Between a soft button pad and a small switch in a pet ball, something has to pass on the press. Heights are from the top of the switch's button: a silicone disc 4 mm wide and 2 thick lies on it, and the pad's underside is at 10.35 mm. The guide is a bore 6.7 mm wide up to 3.25, about 4.8 up to 7.35, then narrowing to 3.2 from 8.15 to its top at 9.25. The switch clicks after 0.25 mm at 1.6 N; after 0.75 mm the pad must land on the guide's top, so that a 200 N bite spares the switch. The pad turns with the shell at up to 1,800 rpm while this part doesn't, and the two shift against each other by up to 0.3 mm either way along the axis, which mustn't cause a click. It must stay captive when the ball is open; 200,000 a year.

The pad may turn on the tip while a thumb presses, so I want a slippery material and contact on the axis only: moulded acetal with a tip domed by 0.25 mm.

It is 8.7 mm long. With the disc 0.7 mm deep in its foot, the tip comes to 10.0 mm. That leaves 0.35 to the pad, more than the 0.3 mm shift, and 0.75 above the guide's top, which is the stroke asked for.

The body is 4.6 mm, with 0.2 of play. The nose is only 3 mm, so a tooth meets the guide round it. A 6 mm flange, 1.6 thick, can't pass the 4.8 mm bore and keeps the part captive. The seat for the disc is 3.75 mm wide, a grip of 0.25. A silicone disc varies by about 0.1 mm and the seat by 0.05, so with a grip of only 0.05 a small disc would drop out before the plunger is in its guide; this seat always grips by at least 0.1 mm. A 2 mm bore from below evens out the body's walls to about 1.3 mm. Above it the last 3 mm stay solid, 3 to 4.5 mm thick; they carry only some 10 N, so a small void does no harm, but the tip's dome mustn't sink.

The part in FreeCAD (millimetres):

```python
"""Plunger. Stands on the switch by its buffer, the silicone disc; its domed tip lies on the axis, so the pad can turn on it.

Its foot lies on z = 0, 1.3 mm above the top of the switch's button. The constants ending in _Z, and BOARD_TOP, count from the ball's centre, 14.35 mm below that top.
"""

import FreeCAD as App
import Part
from FreeCAD import Vector
from math import atan2, cos, radians, sin, tan

DRAFT, RIB_DRAFT = 1, 0.6
PAD_UNDER_Z = 24.7
END_FLOAT = 0.3  # shift along the axis between pad and plunger, each way
FLOOR_Z = -13
CELL_W = 20
FOAM_LEFT = 0.675
SIDE_CUSHION = (16, 14, 2)
FOAM_SQUEEZED = FOAM_LEFT * SIDE_CUSHION[2]
BOARD_T = 1
BOARD_Z = FLOOR_Z + CELL_W + FOAM_SQUEEZED
BOARD_TOP = BOARD_Z + BOARD_T
SWITCH_H = 5
PAD_GAP = END_FLOAT + 0.05  # that shift alone doesn't bring the plunger to the pad
BUFFER_D, BUFFER_T, BUFFER_SEAT, BUFFER_GRIP = 4, 2, 0.7, 0.25  # silicone of about 20 N/mm in the plunger's foot; it takes the stroke past the click; disc and seat vary by 0.15 together, so the seat always grips
PLUNGER_D = 4.6
PLUNGER_BORE_D = 2
PLUNGER_FLANGE_D = 6
PLUNGER_FLANGE_T = 1.6
NOSE_D, NOSE_L = 3, 2.2  # narrow, so that a tooth meets the guide
BUFFER_Z = BOARD_TOP + SWITCH_H
PLUNGER_Z = BUFFER_Z + BUFFER_T - BUFFER_SEAT
PLUNGER_L = PAD_UNDER_Z - PAD_GAP - PLUNGER_Z


def lean(height, angle=DRAFT):
    return height * tan(radians(angle))


r, nose_r, bore_r, seat_r, dome_h = PLUNGER_D / 2, NOSE_D / 2, PLUNGER_BORE_D / 2, (BUFFER_D - BUFFER_GRIP) / 2, 0.25
neck_z = PLUNGER_L - NOSE_L
step_z = neck_z - (r - nose_r)

start = (nose_r - lean(NOSE_L, RIB_DRAFT), PLUNGER_L - dome_h)
points = [(0, PLUNGER_L), (0, step_z), (bore_r - lean(step_z), step_z), (bore_r, BUFFER_SEAT), (seat_r, BUFFER_SEAT), (seat_r, 0.3), (seat_r + 0.2, 0),
          (PLUNGER_FLANGE_D / 2, 0), (PLUNGER_FLANGE_D / 2 - 0.05, PLUNGER_FLANGE_T), (r, PLUNGER_FLANGE_T),
          (r - lean(step_z - PLUNGER_FLANGE_T, RIB_DRAFT), step_z), (nose_r, neck_z), start]
outline = Part.makePolygon([Vector(x, 0, z) for x, z in points])

# the dome is level at the tip, so its centre lies on the axis
half_angle = atan2(dome_h, start[0])
dome_r = start[0] / sin(2 * half_angle)
dome_mid = Vector(dome_r * sin(half_angle), 0, PLUNGER_L - dome_r * (1 - cos(half_angle)))
dome = Part.Arc(Vector(start[0], 0, start[1]), dome_mid, Vector(0, 0, PLUNGER_L)).toShape()

profile = Part.Face(Part.Wire(outline.Edges + [dome]))
plunger = profile.revolve(Vector(0, 0, 0), Vector(0, 0, 1), 360)

# the corner between flange and shank
corner_point = Vector(r, 0, PLUNGER_FLANGE_T)
corner = [e for e in plunger.Edges
          if all(v.Point.distanceToPoint(corner_point) < 1e-4 for v in e.Vertexes)]
plunger = plunger.makeFillet(0.3, corner)

result = plunger
Part.show(result)
```
